- What it does: holds the screwed-in stem of a small mast that carries a satellite receiver on a drone.
- Datum: the top of the platform it stands on, at the mast's axis.
- Platform: 1.5 mm sheet, with clearance holes for two M2.5 socket screws, 12 mm either side of the axis. Across that line stand two M3 screw heads, 5.5 mm wide, 18 mm from the axis.
- Stem: M6 × 1, reaching down to height 0.5. It is turned to set the receiver's heading.
- A lock nut with a skirt of 10.5 mm bore goes over the top of this part and seats on it at height 7. The skirt's edge comes down to 3.8.
- Load: about 1 N sideways at 108 mm, in landings; steady vibration.
- Outdoors, wet. Yearly need: 400.

The load is slight: 1 N at 108 mm is 0.11 N m. Good thread length and a firm seat matter more than strength, so the foot is turned from 6061 bar and tapped M6 right through its 7 mm. The stem then has 6.5 mm of thread, more than its own diameter.

The upper part is a 10 mm spigot, which enters the nut's skirt and gives it a flat seat. Below it a 15 mm boss ends at 3.5, 0.3 mm short of the skirt, so the nut seats only on the spigot.

The base is 30 mm across and 2 mm thick. That is as wide as the M3 heads allow, with 0.25 mm to spare. Four scallops of R7 turn the disc into a cross and take off metal between the screws. It has four 2.8 mm holes, of which two are used, so any quarter turn fits.

CAD program (FreeCAD, mm):

```python
"""Mast foot."""

import FreeCAD as App
import Part
from FreeCAD import Vector

CLEAR = {2.5: 2.8, 3: 3.4, 4: 4.5}  # clearance holes
MAST_FLANGE_D, MAST_FLANGE_T, MAST_SCREW_R, MAST_SCALLOP_R = 30, 2, 12, 7
MAST_BOSS, MAST_SPIGOT = (15, 3.5), (10, 7)  # diameter, and height over the platform
STEM_THREAD_D = 6
ORIGIN, Z = Vector(0, 0, 0), Vector(0, 0, 1)


def around(shape, count, start=0):
    """Copies of a shape at even angles round the origin."""
    return [shape.rotated(ORIGIN, Z, start + 360 * k / count) for k in range(count)]


scallop = Part.makeCylinder(MAST_SCALLOP_R, MAST_FLANGE_T, Vector(MAST_FLANGE_D / 2 + 0.5, 0, 0))
MAST_SCALLOPS = around(scallop, 4, 45)
screw_hole = Part.makeCylinder(CLEAR[2.5] / 2, MAST_FLANGE_T, Vector(MAST_SCREW_R, 0, 0))

# cross-shaped base
foot = Part.makeCylinder(MAST_FLANGE_D / 2, MAST_FLANGE_T)
foot.rotate(ORIGIN, Z, 45)  # the seam falls in a scallop
foot = foot.cut(MAST_SCALLOPS + around(screw_hole, 4))

for d, height in (MAST_BOSS, MAST_SPIGOT):
    foot = foot.fuse(Part.makeCylinder(d / 2, height)).removeSplitter()
foot = foot.cut(Part.makeCylinder(STEM_THREAD_D / 2, MAST_SPIGOT[1] + 2, Vector(0, 0, -1)))

result = foot
Part.show(result)
```
